- Closes the connection box on top of a servo motor; taken off whenever a plug is changed.
- Datum: the middle of four M3 screws at (±27, ±44.5), on the sealing face; x toward the box's nose.
- Steel spacers, 4.5 across, hold the lid 1.6 mm above the box on a soft gasket and carry its earth.
- Box rim: about 63 × 98 mm outside, with a nose 85 wide to x = 37.5. The box is open from x = −28.4 to 32.5; beyond −28.4 is rim.
- It must not close if put on back to front.
- Room above the sealing face: 17 mm.
- Hosed down, IP65. 3,000 a year.

A380 die casting gives the finished shape with no machining at all, so the lid only needs tumbling and paint, with the whole underside masked.

The plate is 3.3 mm thick, for stiffness between screws 89 mm apart. A panel of 50 × 84 mm is raised 1 mm and hollowed 1.5 mm beneath, which keeps the wall at 2.8 mm there. The outside leans in by 3° to leave the die, and the top edge is rounded 1.2 mm.

The screw holes are cast too, 3.4 mm at the sealing face and widening upward by 5° a side. Around each, the flat underside bears on its spacer and makes the earth contact, so it must be bare metal: paint there would leave the lid without its earth.

A 3.5 mm peg, 7 mm long, hangs at x = 30 and drops into the box's opening. Turned round, it would stand on the rim at x = −30 and hold the lid up, so the mistake shows at once.

CAD program (CadQuery, mm):

```python
"""Lid."""

from math import hypot, radians, tan
import cadquery as cq

CLEARANCE = {3: 3.4, 4: 4.5, 5: 5.5}
DRAFT_IN = 3
LID_SCREW_X, LID_SCREW_Y = 27, 44.5
LID_L, LID_W, LID_T, LID_NOSE_X, LID_NOSE_W, LID_EDGE_R = 63, 98, 3.3, 36.5, 82, 1.2
LID_PEG_X, LID_PEG_D, LID_PEG_L = 30, 3.5, 7  # stands on the rim if the lid is turned round
PANEL_L, PANEL_W, PANEL_CUT, PANEL_H, PANEL_X = 50, 84, (8.5, 11.5), 1, -1


def slope(length, degrees):
    return length * tan(radians(degrees))


def mirrored(half):
    """A closed outline from its half on the +y side."""
    return half + [(x, -y, *rest) for x, y, *rest in reversed(half)]


def four_corners(x, y):
    return [(x, y), (-x, y), (-x, -y), (x, -y)]


def outline(corners, z=0):
    """A wire through corners (x, y, radius) at height z."""
    wire = cq.Wire.makePolygon([(x, y, z) for x, y, _ in corners], close=True)
    for radius in sorted({c[2] for c in corners}):
        spots = [c for c in corners if c[2] == radius]
        wire = wire.fillet2D(
            radius,
            [v for v in wire.Vertices() if any(hypot(v.X - c[0], v.Y - c[1]) < 1e-6 for c in spots)],
        )
    return wire


def lid_corners(inset=0):
    x, y = LID_L / 2 - inset, LID_W / 2 - inset
    nose_x, nose_y = LID_NOSE_X - inset, LID_NOSE_W / 2 - inset
    r = LID_L / 2 - LID_SCREW_X - inset
    return mirrored([(nose_x, nose_y, 2 - inset), (x, nose_y, 1 + inset), (x, y, r), (-x, y, r)])


def panel_sketch(inset=0):
    x, y = PANEL_L / 2 - inset, PANEL_W / 2 - inset
    half = [(x, y - PANEL_CUT[1]), (x - PANEL_CUT[0], y), (PANEL_CUT[0] - x, y), (-x, y - PANEL_CUT[1])]
    corners = mirrored([(PANEL_X + u, v) for u, v in half])
    return cq.Sketch().polygon(corners + corners[:1]).vertices().fillet(2)


def make_lid():
    wall = [outline(lid_corners()), outline(lid_corners(slope(LID_T, DRAFT_IN)), LID_T)]
    lid = cq.Workplane(obj=cq.Solid.makeLoft(wall, True)).faces(">Z").edges().fillet(LID_EDGE_R)
    panel = cq.Workplane("XY", origin=(0, 0, LID_T)).placeSketch(panel_sketch()).extrude(PANEL_H, taper=20)
    # the panel is hollow beneath
    hollow = cq.Workplane("XY").placeSketch(panel_sketch(3)).extrude(PANEL_H + 0.5, taper=20)
    screw_hole = cq.Solid.makeCone(CLEARANCE[3] / 2, CLEARANCE[3] / 2 + slope(LID_T, 5), LID_T)
    screw_holes = cq.Workplane("XY").pushPoints(four_corners(LID_SCREW_X, LID_SCREW_Y)).eachpoint(screw_hole)
    # keying peg
    peg = cq.Solid.makeCone(
        LID_PEG_D / 2 - slope(LID_PEG_L, DRAFT_IN),
        LID_PEG_D / 2,
        LID_PEG_L,
        pnt=cq.Vector(LID_PEG_X, 0, -LID_PEG_L),
    )
    return lid.union(panel).cut(hollow).cut(screw_holes).union(cq.Workplane(obj=peg))


result = make_lid()
```
